Close the nose of a robotic mower from below, so that clippings don't pack between shell and tub. In mm: x back from the rear axle, y from the centre line, z from the ground. The tub's flat underside is z 108, from x −247 to −32 and within y ±65, its front end a half circle (behind it the tub reaches down to z 58), with screw bosses at (−175, ±54) and (−62, ±54). The shell's inside lies at x −336 in front and y ±134 beside the cutter. Leave room for a 92 bellows at x −119, a caster bracket from x −267 to −196 and y ±29, and a 10 drain at (−182, −28). The guard is put on over the mounted caster, which spans x −271 to −206 and y ±22. A screwdriver must pass at (−237, ±55), (−196, ±77), (−58, ±78), (−215, ±101), (−135, ±104), (−50, ±104). Outside the bellows the cutter rises to z 79. Wheels of radius 91 turn outside y ±124; screen their front up to z 150. Grit strikes at up to 27 m/s. 30,000 yearly.

A wide, thin panel with three upright walls is a simple moulding, drawn straight up and down. Glass-filled polypropylene suits wet clippings and grit. The plate is 3 mm thick and lies directly against the tub, held by four screws.

It ends at x −332 and y ±130, a few millimetres inside the shell. The bellows passes through a 100 mm hole, with 4 mm to spare all round. The bracket has an opening 82 mm long, which also passes over the caster, and the drain a 10 mm hole. Under the tub the bracket's opening is 62 mm wide. Ahead of x −233 it is only 52 mm wide, as the bracket narrows there to within y ±24 and the caster needs y ±22. The bracket's rounded front still leaves 9 mm before it and about 15 mm on each side, where clippings would get into the nose. So a wall 36 mm high stands round the front of the opening and ends within 2 mm of the tub. It tapers from 2.4 to 1.7 mm for draft. It can't have a roof, since the caster must pass through, so clippings flung above z 144 can still get in. Twelve 8 mm holes let the screwdriver through, so the guard can stay on when hoop and deck come off.

Ribs 10 mm deep and 1.8 mm thick stiffen the plate round the openings. They end at z 95, 16 mm above the cutter's highest place outside the bellows. The walls beside the wheels taper from 2.5 to 1.7 mm for draft and stay 6 mm clear of the tyres.

The part in FreeCAD (millimetres):

```python
"""Blade guard. Closes the nose from below, round the cutter, and lines the front of the wheel wells."""

from math import radians, tan

import FreeCAD as App
import Part
from FreeCAD import Vector

CLEAR = 4
DRAFT = 0.7
DRIVER_HOLE = 8
RIM_Z = 160  # top of the chassis
TRIM_ON_LEDGE = [(-215, 101), (-135, 104)]
TRIM_IN_CUPS = [(-50, 104, 184), (38, 103, 180), (118, 48, 146)]
DECK_SCREWS = [(-237, 55, 180), (-196, 77, 180), (-58, 78, 177), (76, 76, RIM_Z)]
KNOB_X = -170
DRAIN_AT = (-182, -28)
DRAIN_BORE = 5
TUB_FLOOR = 58
TUB_NOSE_FLOOR = 108
EAR_T = 3
WELL_Y = 118
WELL_TOP = 150
GUARD_NOSE, GUARD_REAR = [(-332, 0), (-327, 37), (-313, 70), (-291, 98), (-262, 117), (-228, 126), (-175, 130)], [(-103, 130), (-97, WELL_Y), (-36, WELL_Y)]
GUARD_RIBS, RIB_T = [(-240, -62, 110, 0), (-240, 62, 110, 0), (-285, 0, 123, 90), (-119, -109, 37, 90), (-119, 109, 37, 90)], 1.8  # x, y, length, turn
GUARD_SCREWS = [(-175, 54), (-62, 54)]
MODULE = 1.5
PINION_TEETH = 17
DRUM_TEETH = 51
BLADE_X = KNOB_X + MODULE * (PINION_TEETH + DRUM_TEETH) / 2
BELLOWS_R = (33, 45)
CASTER_X = -256.5
CASTER_FRONT, CASTER_WALL_TOP = (60, 52), 144  # front part of the caster's opening, and the top of the wall round it
TUB_NOSE = (-182, 65)  # centre and radius of the tub's round front end


def flipped(point):
    return (point[0], -point[1], *point[2:])


def both_sides(half):
    """A row of points that starts on the centre line, continued to the other side."""
    return [flipped(p) for p in half[:0:-1]] + list(half)


def pairs(points):
    """Each point and its twin on the other side."""
    return [q for p in points for q in (flipped(p), tuple(p))]


def at_height(points, z):
    return [Vector(p[0], p[1], z) for p in points]


def prism(points, way):
    """A prism on a polygon."""
    return Part.Face(Part.makePolygon(points + points[:1])).extrude(way)


def crosswise(y0, y1, outline):
    """A prism on an outline (x, z) seen from the side."""
    return prism([Vector(x, y0, z) for x, z in outline], Vector(0, y1 - y0, 0))


def lengthwise(x0, x1, outline):
    """A prism on an outline (y, z) seen from the front."""
    return prism([Vector(x0, y, z) for y, z in outline], Vector(x1 - x0, 0, 0))


def rectangle(length, width, radius=0.0):
    """A wire round the origin, with round corners if there is a radius."""
    x, y = length / 2 - radius, width / 2 - radius
    centres = [Vector(x, y, 0), Vector(-x, y, 0), Vector(-x, -y, 0), Vector(x, -y, 0)]
    if not radius:
        return Part.makePolygon(centres + centres[:1])
    arcs = [Part.makeCircle(radius, c, Vector(0, 0, 1), 90 * i, 90 * i + 90) for i, c in enumerate(centres)]
    edges = []
    for arc, following in zip(arcs, arcs[1:] + arcs[:1]):
        edges += [arc, Part.makeLine(arc.valueAt(arc.LastParameter), following.valueAt(following.FirstParameter))]
    return Part.Wire(edges)


def block(centre, size, height, draft=DRAFT, radius=0.0, turn=0.0):
    """A rib or pad of that size at its foot. It narrows with a positive draft, and a negative height hangs."""
    wires = []
    for rise in (0, height):
        lean = abs(rise) * tan(radians(draft))
        wire = rectangle(size[0] - 2 * lean, size[1] - 2 * lean, radius - lean if radius else 0.0)
        wire.Placement = App.Placement(Vector(*centre) + Vector(0, 0, rise), App.Rotation(Vector(0, 0, 1), turn))
        wires.append(wire)
    return Part.makeLoft(wires, True, True)


def twin(shape):
    return [shape, shape.mirror(Vector(0, 0, 0), Vector(0, 1, 0))]


def well_wall(foot, outline):
    """The drafted wall that stands behind a wheel, with that outline from the side."""
    lean = (WELL_TOP - foot) * tan(radians(0.55))
    thick = 1.7 + 2 * lean
    wall = lengthwise(-110, 140, [(WELL_Y - 0.2 - thick, foot), (WELL_Y - 0.2 - thick + lean, WELL_TOP),
                                  (WELL_Y - 0.2 - lean, WELL_TOP), (WELL_Y - 0.2, foot)])
    return twin(wall.common(crosswise(100, 130, outline)))


def caster_wall():
    """The drafted wall round the front of the caster's opening. It ends short of the tub, and is open above to pass over the caster."""
    height, (x, radius) = CASTER_WALL_TOP - TUB_NOSE_FLOOR, TUB_NOSE
    thick = 1.7 + 2 * height * tan(radians(0.55))
    foot, inside = (CASTER_X + 11, 0, TUB_NOSE_FLOOR), [side + 1 for side in CASTER_FRONT]
    wall = block(foot, [side + 2 * thick for side in inside], height, 0.55, 8.5 + thick)
    wall = wall.cut(block(foot, inside, height, -0.55, 8.5))
    return wall.cut(Part.makeCylinder(radius + 2, height + 2, Vector(x, 0, TUB_NOSE_FLOOR - 1)))


def driver_holes():
    """Under each screw of the deck and the trim, so that the top comes off while the underside stays on."""
    return [Part.makeCylinder(DRIVER_HOLE / 2, TUB_NOSE_FLOOR, p)
            for p in at_height(pairs(DECK_SCREWS + TRIM_ON_LEDGE + TRIM_IN_CUPS), TUB_FLOOR - EAR_T - 1)]


under = TUB_NOSE_FLOOR - EAR_T
nose = at_height(both_sides(GUARD_NOSE), under)
rear = at_height(GUARD_REAR + [flipped(p) for p in GUARD_REAR[::-1]], under)
curve = Part.BSplineCurve()
curve.interpolate(nose)
outline = Part.Wire([curve.toShape()] + Part.makePolygon([nose[-1]] + rear + [nose[0]]).Edges)
plate = Part.Face(outline).extrude(Vector(0, 0, EAR_T))

walls = well_wall(TUB_NOSE_FLOOR, [(-96, TUB_NOSE_FLOOR), (-95, WELL_TOP), (-50, WELL_TOP), (-37, TUB_NOSE_FLOOR)])
walls.append(caster_wall())
ribs = [block((x, y, under), (length, RIB_T), -10, turn=turn) for x, y, length, turn in GUARD_RIBS]
guard = plate.multiFuse(walls + ribs).removeSplitter()

# room for the bellows, the caster and the drain
openings = [
    Part.makeCylinder(BELLOWS_R[1] + 5, EAR_T, Vector(BLADE_X, 0, under)),
    block((CASTER_X + 11, 0, under), CASTER_FRONT, EAR_T, 0, 8),
    block((CASTER_X + 43, 0, under), (40, 62), EAR_T, 0, 8),  # wider under the tub, for the bracket's rear
    Part.makeCylinder(DRAIN_BORE, EAR_T, Vector(*DRAIN_AT, under)),
]
screw_holes = [Part.makeCylinder(CLEAR / 2, EAR_T, p) for p in at_height(pairs(GUARD_SCREWS), under)]

result = guard.cut(openings + screw_holes + driver_holes()).removeSplitter()
Part.show(result)
```
